Two tension springs power a toy dart gun. Their end loops hang on plastic pegs, and something has to keep each loop from slipping off. That is all this part does, four times per gun.

Starting at the peg's shoulder:
- Peg: 2.9 mm across at the shoulder, narrowing by 0.6 degrees a side, with a small lead-in at its tip, 6.8 mm up.
- Spring: 3.8 mm outside, 0.45 mm wire. It needs the first 4.0 mm of the peg free, and its loop must be able to turn there.

Each spring pulls up to 5 N, square to the peg, and jerks at every shot. Two of the pegs ride on the moving yoke. A child fits the part by hand after hooking on the spring, so it must stop at the right depth by itself. At 50,000 guns a year we need 200,000.

The pull is square to the peg, so the cap carries little of it. It only has to stay on and be wider than the loop. At 5.6 mm across it overlaps the 3.8 mm loop by 0.9 mm all round.

The bore is blind to the peg and 2.8 mm deep. When the peg's tip meets its floor, the cap's face stands 4.0 mm above the shoulder and leaves the spring the room it needs. The bore is sized for the peg at that height, 2.82 mm, with four crush ribs that take up the scatter between mouldings.

A hole of 1.6 mm runs on through the top and lets the trapped air out. The cap is 3.8 mm tall with a rounded, tapering outside, since fingers press on it. It is moulded in ABS and parted near its widest section.

The model, in OpenSCAD:

```openscad
// Spring cap. z = 0 is its open face, 4.0 mm above the peg's shoulder, and z runs on toward the peg's tip.

$fn = 96;
eps = 0.01;

FIT_DRAFT = 0.6;
SNUG = 0.04;  // push fits and pivots set by hand: interference of the bore,
CRUSH = 0.2;  // and of its crush ribs, which is twice what mouldings scatter
SPRING_D = 3.8;
CAP_PEG = 2.9;

// The arc that rounds corner c of a convex, counterclockwise outline; c[2] is its radius.
function rounded(before, c, after, steps = 12) =
    let (
        a = atan2(c[1] - before[1], c[0] - before[0]),
        b = atan2(after[1] - c[1], after[0] - c[0]),
        r = c[2],
        back = r * tan((b - a) / 2),
        x = c[0] - back * cos(a) - r * sin(a),
        y = c[1] - back * sin(a) + r * cos(a)
    )
    [for (i = [0:steps])
        let (t = a - 90 + (b - a) * i / steps)
        [x + r * cos(t), y + r * sin(t)]];

// What is left of a fit's diameter after that length of draft.
function narrowed(d, length) = d - 2 * length * tan(FIT_DRAFT);

// Crush ribs for a peg of diameter d; their flanks close in with the draft.
module ribs(d, depth, count = 4) {
    tip = (d - max(CRUSH, d / 50)) / 2;
    lean = tan(FIT_DRAFT) / sin(atan2(0.4, 0.3));
    for (i = [0:count - 1])
        rotate(i * 360 / count)
            multmatrix([[1, 0, -lean, 0],
                        [0, 1, 0, 0],
                        [0, 0, 1, 0],
                        [0, 0, 0, 1]])
                translate([0, 0, -eps])
                    linear_extrude(depth + 2 * eps)
                        polygon([[tip, 0], [tip + 0.3, -0.4], [tip + 0.3, 0.4]]);
}

// A ribbed hole, with a lead-in, that grips a peg of diameter d.
module push_fit(d, depth) {
    difference() {
        cylinder(h = depth, d1 = d - SNUG, d2 = narrowed(d - SNUG, depth));
        ribs(d, depth);
    }
    translate([0, 0, -eps])
        cylinder(h = 0.4 + eps, r1 = d / 2 + 0.2 + eps, r2 = d / 2 - 0.2);
}

module cap() {
    foot = [2.8, 0, 0.3];
    waist = [2.8, 1.4, 1];
    crown = [2.2, 3.8, 0.4];
    difference() {
        rotate_extrude()
            polygon(concat(
                [[0.8, 0]],
                rounded([0.8, 0], foot, waist),
                rounded(foot, waist, crown),
                rounded(waist, crown, [0.8, 3.8]),
                [[0.8, 3.8]]
            ));
        push_fit(narrowed(CAP_PEG, SPRING_D + 0.2), 2.8);
    }
}

cap();
```
